- A folding side table hangs on four of these, two on each of two legs. The table's brackets turn through 90° on the lower pair, slide 12 mm on them, and hook over the upper pair.
- Brackets: 1.5 mm steel plate, with slots and notches 9.5 mm wide.
- Fixing point: an M6 blind rivet nut in a tube wall. Measured from the face of its head, the thread runs from 8 to 14.5 mm deep. The head is 9.9 mm across.
- With 10 kg spread over the table, an upper one carries about 220 N across its axis.
- The buyer fits them at home with a hand tool, with the bracket already in place.
- Outdoors, rain.
- 80,000 a year.

This is a pivot, a hook point and a retainer in one, so I make it a shoulder screw. The 9 mm shoulder gives 0.5 mm play in the slots. It is 4 mm long, so a 1.5 mm bracket stays free after tightening, even with paint on it. A 15 mm head overlaps each side of a slot by 2.75 mm and keeps the bracket on.

The M6 shank is 16 mm long and passes right through the nut's thread. The shoulder seats on the nut's head. If it came loose, 220 N would act up to 11.25 mm from the nut's thread and put about 230 MPa in the thread core, so it has to be kept tight. With a smooth underside, only the buyer's tightening does that, and the brackets rub on the shoulder each time the table is folded. So the underside of the shoulder has 12 locking teeth, 0.3 mm high, like those of a serrated flange screw. They bite into the nut's head as the buyer tightens it, and their steep sides face the way the screw would loosen. The nut is of soft steel, so that it can be set, and cold heading hardens the teeth. They are pressed in during heading. I don't use a nylon patch on the thread, because the legs lie against the firebox of a charcoal grill and the heat could soften it.

At 80,000 a year it is cold headed from C10C: the shank is extruded, the head upset with a 4 mm hex socket, and the thread rolled. That wastes almost no metal. Zinc plating protects it from rain.

The model, in CadQuery:

```python
"""Table stud. A shoulder screw, M6"""

import math

import cadquery as cq

STUD_D, STUD_L, STUD_HEAD, STUD_THREAD, STUD_SHANK, STUD_SOCKET = 9, 4, (15, 4), 6, 16, (4, 3)
TEETH, TOOTH_L, TOOTH_H = 12, 2, 0.3  # locking teeth under the shoulder

stud = (
    cq.Workplane("XY", origin=(0, 0, -STUD_SHANK))
    .circle(STUD_THREAD / 2)
    .extrude(STUD_SHANK)
    .faces(">Z")
    .workplane()
    .circle(STUD_D / 2)
    .extrude(STUD_L)
    .faces(">Z")
    .workplane()
    .circle(STUD_HEAD[0] / 2)
    .extrude(STUD_HEAD[1])
    .faces(">Z")
    .edges()
    .chamfer(1)
)
socket = (
    cq.Workplane("XY", origin=(0, 0, STUD_L + STUD_HEAD[1]))
    .polygon(6, STUD_SOCKET[0] / math.cos(math.pi / 6))
    .extrude(-STUD_SOCKET[1])
)

# The gaps between the teeth stay clear of the shank
gap = (
    cq.Workplane("YZ", origin=(STUD_THREAD / 2 + 0.1, 0, 0))
    .polyline([(0, 0), (0, TOOTH_H), (TOOTH_L, 0)])
    .close()
    .extrude(STUD_D / 2)
)
for k in range(TEETH):  # the steep sides resist loosening
    stud = stud.cut(gap.rotate((0, 0, 0), (0, 0, 1), k * 360 / TEETH))

result = stud.cut(socket)
```
